This is the fixed half of a split clamp that holds soft copper tube while its end is flared. Positions run along the bar from the axis of the 12.70 mm tube.

- Tubes: 19.05 mm at -24.5, 12.70 mm at 0, 15.88 mm at +22. They lie between the halves with the joint faces 0.7 mm apart; tightening starts there.
- 45° flares, 22.9–24.0, 15.4–16.6 and 18.6–19.7 mm across, are pressed from the underside. The 12.70 mm tube is also flared from the top.
- Two bolts pivot at -47 and +46, at mid-height and 7.5 mm behind the joint face. Their eyes are 8 mm thick and 10 mm wide, and swing outward past the bar's ends.
- Each pivot pin is 5 mm thick, stepping to 4 mm in the lower cheek, with flush 6 mm ends.
- A press frame hooks round the clamp: at most 15.1 mm wide and 16 mm high for this half.
- Loads: 3 kN on each bolt, 4 kN along the tube.
- Damp vans; 5,000 a year.

The frame's recess allows a bar 15 mm square. It is milled from bright 42CrMo4, which lets the seats be hardened, and satin-chromed against damp.

Each half seat has the tube's radius about an axis 0.35 mm beyond the joint face, so it is round at the 0.7 mm gap. Flared edges let the tube drop in. Grooves 0.65 mm deep at 0.75 mm pitch leave ridges whose square flanks face the countersink and resist the thrust. In the 12.70 mm seat they are split between both faces.

The forks are 8.15 mm wide, a close fit on the 8 mm eyes, so the clamp's halves stay level. They run 9.5 mm past the pins, which gives the eyes room to turn. The upper cheeks are drilled 5.1 mm and the lower ones 4.1 mm, so the pin's shoulder can stand on the lower cheek.

Only about 2.8 mm of steel separates the near fork from the grooves of the 19.05 mm seat. That spot needs a load test.

The part in CadQuery (millimetres):

```python
"""Short bar."""

from math import radians, sqrt, tan
import cadquery as cq

INCH = 25.4
BAR_W = BAR_H = 15
BAR_EDGE_R = 2
BAR_END_D, BAR_END_ANGLE = 14.5, 40  # flat left by the turned bevel
PIN_X, NEAR_Y, FAR_Y = -BAR_W / 2, -47, 46
PIN_TO_END = 7
BAR_END = FAR_Y + PIN_TO_END
SHORT_START = NEAR_Y - PIN_TO_END
FORK_W = 8.15  # the forks fit the bolts closely, and so keep the bars level
FORK_PAST_PIN = 9.5
PIN_D, PIN_HEAD = 5, 6  # riveted flush at both ends
PIN_HOLE = PIN_D + 0.1  # in the upper cheeks and the bolts' eyes
PIN_TAIL_D = 4
PIN_TAIL_HOLE = PIN_TAIL_D + 0.1  # in the lower cheeks
SEATS = [
    (-24.5, 3 / 4 * INCH, 23.2, 0),
    (0, 1 / 2 * INCH, 15.6, 15.6),
    (22, 5 / 8 * INCH, 19, 0),
]
SHIM = 0.7  # with the bars so far apart each seat is round and at tube size; the nuts draw it in from there
LEAD_IN, LEAD_IN_ANGLE = 1.3, 20  # flares the edges of each half seat, so deep from its axis
RIDGE_PITCH, RIDGE_ANGLE, RIDGE_LAND = 0.75, 45, 0.1
RIDGE_RISE = RIDGE_PITCH - RIDGE_LAND
RIDGE_DEPTH = RIDGE_RISE / tan(radians(RIDGE_ANGLE))
THROAT_LAND = 0.25  # the least plain bore between a countersink and the first groove


def turned(points):
    """The solid that a half section of (radius, z) points sweeps about z."""
    return cq.Workplane("XZ").polyline(points).close().revolve(360, (0, 0, 0), (0, 1, 0))


def ridge_depths(tube, under, top):
    """Depths of the grooves from a countersunk face. With two such faces, each has its own, down to a square ridge at the middle."""
    first = (max(under, top) - tube) / 2 + THROAT_LAND + RIDGE_RISE
    last = (BAR_H - RIDGE_PITCH) / 2 if top else BAR_H - RIDGE_PITCH
    return [last - k * RIDGE_PITCH for k in range(int((last - first) / RIDGE_PITCH), -1, -1)]


def seat_section(tube, under, top):
    """Half section of a seat. The square flank of every ridge looks toward the nearer countersink."""
    r, ridges = tube / 2, []
    for depth in ridge_depths(tube, under, top):
        ridges += [(r, depth - RIDGE_RISE), (r + RIDGE_DEPTH, depth), (r, depth)]
    points = [(0, 0), (under / 2, 0), (r, under / 2 - r), *ridges]
    upper = [(top / 2, 0), (r, top / 2 - r), *ridges] if top else [(r, 0)]
    points += [(x, BAR_H - depth) for x, depth in reversed(upper)]
    return [(x, depth - BAR_H / 2) for x, depth in [*points, (0, BAR_H)]]


def lead_in(tube):
    """Half the width of a seat where its flared edges begin, and level with its axis."""
    half = sqrt((tube / 2) ** 2 - LEAD_IN ** 2)
    return half, half + LEAD_IN * tan(radians(LEAD_IN_ANGLE))


def clamp_bar(side, start):
    """What both bars share: section, bevelled ends and half seats. side: 1 lies on +x."""
    middle = side * BAR_W / 2
    bevel = (BAR_H - BAR_END_D / 2) * tan(radians(BAR_END_ANGLE))
    bar = (
        cq.Workplane("XY", origin=(middle, (start + BAR_END) / 2, 0))
        .box(BAR_W, BAR_END - start, BAR_H)
        .faces(">X" if side > 0 else "<X")
        .edges("|Y")
        .fillet(BAR_EDGE_R)
    )
    envelope = (
        cq.Workplane("XY", origin=(middle, 0, 0))
        .polyline([(0, start), (BAR_END_D / 2, start), (BAR_H, start + bevel), (BAR_H, BAR_END - bevel),
                   (BAR_END_D / 2, BAR_END), (0, BAR_END)])
        .close()
        .revolve(360, (0, 0, 0), (0, 1, 0))
    )
    bar = bar.intersect(envelope)
    for y, tube, *countersinks in SEATS:
        half, mouth = lead_in(tube)
        flare = (
            cq.Workplane("XY", origin=(-side * SHIM / 2, y, 0))
            .polyline([(0, -mouth), (side * LEAD_IN, -half), (side * LEAD_IN, half), (0, mouth)])
            .close()
            .extrude(BAR_H, both=True)
        )
        seat = turned(seat_section(tube, *countersinks)).translate((-side * SHIM / 2, y, 0))
        bar = bar.cut(flare).cut(seat)
    return bar


def make_short_bar():
    forks = (
        cq.Workplane("YZ")
        .pushPoints([(SHORT_START, 0), (BAR_END, 0)])
        .slot2D(2 * (PIN_TO_END + FORK_PAST_PIN), FORK_W)
        .extrude(-BAR_W)
    )
    return (
        clamp_bar(-1, SHORT_START)
        .cut(forks)
        .copyWorkplane(cq.Workplane("XY", origin=(0, 0, BAR_H / 2)))
        .pushPoints([(PIN_X, NEAR_Y), (PIN_X, FAR_Y)])
        .cskHole(PIN_HOLE, PIN_HEAD, 90, depth=BAR_H / 2)
        .copyWorkplane(cq.Workplane("YX", origin=(0, 0, -BAR_H / 2)))
        .pushPoints([(NEAR_Y, PIN_X), (FAR_Y, PIN_X)])
        .cskHole(PIN_TAIL_HOLE, PIN_HEAD, 90, depth=BAR_H / 2)
    )


result = make_short_bar()
```
